A woodworking feeder's head hangs on a sliding arm. This screw, turned by a hand crank, moves the arm in and out. All positions are measured from the inner face of the arm's end cap.

- The cap has a 12 mm bore, 24 mm long, in which the screw turns. A 12 x 18 x 1 mm thrust shim lies on its inner face.
- Outside the cap sits the crank's hub: its 12 mm bore starts at 24.2 mm and is 26 mm deep, with a 4 mm cross pin at 29.2 mm.
- Inward, the screw runs in a fixed M16 x 2 nut, 54 mm long. The nut's near face lies from 21 to 356 mm away over the travel.
- Axial load: 450 N, both ways.
- Turned by hand, in sawdust.
- 3,000 a year.

The load is small: 450 N on an M16 core of about 144 mm2 is 3 MPa. Length and easy threading therefore decide. I turn the screw from 16 mm free-cutting steel, cut the thread with a die and blacken it.

The thread is 395 mm long from the shoulder. At the far end of travel 40 mm of it is still in the nut, 2.5 diameters, so the nut needn't be filled.

The shoulder where 16 mm drops to the journal bears on the shim and takes the push, at about 5 MPa. Pull goes through the cross pin into the crank's hub, which bears on the outside of the cap.

The journal is 11.95 mm, a running fit in the 12 mm bore. It is 47 mm long, which puts almost 22 mm into the hub and stops short of the bore's floor. The 4 mm cross hole lies 30.2 mm from the shoulder, to allow for the shim. Both ends are chamfered to start in the nut and the hub.

The model, in build123d:

```python
"""Reach screw."""

from build123d import *

CUT = Mode.SUBTRACT
PLAY = 0.05  # a running fit, taken off the shaft
END_PLAY = 0.2
LEAD_IN = 0.5
CAP_T = 24
SCREW_M = 16
SCREW_JOURNAL = 12
JOURNAL_L = 47
THRUST_T = 1
REACH_THREAD = 395
COLLAR_L = 10
CRANK_PIN = 4


def section(points):
    """Half a round piece, as (radius, z) corners, ready to revolve about z. A third number is the radius of an arc to the next corner."""
    with BuildSketch(Plane.XZ) as half:
        with BuildLine():
            for a, b in zip(points, [*points[1:], points[0]]):
                RadiusArc(a[:2], b[:2], a[2]) if len(a) > 2 else Line(a, b[:2])
        make_face()
    return half.sketch


def rod(d, start, end):
    """A plain cylinder between two points: a hole, a pin or a core print."""
    way = Vector(end) - Vector(start)
    return Solid.make_cylinder(d / 2, way.length, Plane(start, z_dir=way))


CRANK_PIN_Z = THRUST_T + CAP_T + END_PLAY + COLLAR_L / 2


def lead_screw_profile(thread):
    """The shoulder lies at z = 0, the thread below it."""
    r, j = SCREW_M / 2, (SCREW_JOURNAL - PLAY) / 2
    return [(0, -thread), (r - 1.5, -thread), (r, 1.5 - thread), (r, 0), (j, 0), (j, JOURNAL_L - LEAD_IN), (j - LEAD_IN, JOURNAL_L), (0, JOURNAL_L)]


thread = REACH_THREAD

with BuildPart() as screw:
    revolve(section(lead_screw_profile(thread)))
    add(rod(CRANK_PIN, (0, -10, CRANK_PIN_Z), (0, 10, CRANK_PIN_Z)), mode=CUT)

result = screw.part
```
